Background: at the tail of a pushing robot, the space between the floor sheet and a cross-member above it has to be filled by a stiff piece that also closes a cut-out in the floor. One robot is built a year.

Requirements, in mm from the rails' rear ends and mid-width:

- The floor sheet, 1.5 thick, ends here in two tabs, 98 to 117 out each side and reaching 36 back. They can be drilled to suit. Between them the floor is cut away from 3 back.
- The cross-member above is 50 deep, and its underside is 20 above the sheet.
- The rails' ends stand against the front of this part, 109 to 117 out.
- A knock of 300 N may come from behind.
- Only the ends are open to a spanner once the part is in place.
- It may weigh 135 g at most.

Height and depth come from the neighbours: 20 mm between sheet and cross-member, 50 mm to match the piece above. A stock 50 x 20 x 1.5 mm tube of aluminium 6063-T6 fits, sawn to 270 mm, and its bottom wall closes the floor's cut-out.

Two 4.5 mm holes in the bottom wall, 108 mm out, fall on the tabs. They are 27 mm in from the tube's ends, so a spanner can hold a nut inside.

The tube is pushed against the rails' ends by a rear knock, so the two screws only hold it in place.

Uncut it would weigh about 147 g. Five 40 mm holes in the top wall bring it to about 121 g. The bottom wall stays whole apart from the screw holes, because it is the robot's floor there.

CAD program (CadQuery, mm):

```python
"""Lower tube. X forward, Y left, Z up.

The origin is the tube's centre, 25 mm behind the rails' rear ends and 10 mm above the floor sheet.
FRAME_END and TUBE_X count from the robot's middle and do not shape the part.
"""

import cadquery as cq

M4_CLEAR = 4.5
RAIL_L = 288
FRAME_END = RAIL_L / 2
LOWER_SCREW_Y = 108  # within a spanner's reach of the lower tube's ends
TUBE_L, TUBE_W, TUBE_T, LOWER_TUBE_H = 270, 50, 1.5, 20
TUBE_X = -FRAME_END - TUBE_W / 2
LIGHTENING_D, LIGHTENING_PITCH, LIGHTENING_HOLES = 40, 45, 5  # in the top wall, to save weight
SIDES = (-1, 1)  # right, left
LIGHTENING_Y = [(k - (LIGHTENING_HOLES - 1) / 2) * LIGHTENING_PITCH for k in range(LIGHTENING_HOLES)]
LOWER_SCREWS = [(TUBE_X, side * LOWER_SCREW_Y) for side in SIDES]


def tube_section(height):
    return (
        cq.Workplane("XZ")
        .rect(TUBE_W, height)
        .rect(TUBE_W - 2 * TUBE_T, height - 2 * TUBE_T)
    )


tube = (
    tube_section(LOWER_TUBE_H)
    .extrude(TUBE_L / 2, both=True)
    .copyWorkplane(cq.Workplane("XY", origin=(0, 0, -LOWER_TUBE_H / 2)))
    .pushPoints([(0, y) for x, y in LOWER_SCREWS])
    .circle(M4_CLEAR / 2)
    .cutBlind(TUBE_T)
    .copyWorkplane(cq.Workplane("XY", origin=(0, 0, LOWER_TUBE_H / 2)))
    .pushPoints([(0, y) for y in LIGHTENING_Y])
    .circle(LIGHTENING_D / 2)
    .cutBlind(-TUBE_T)
)

result = tube
```
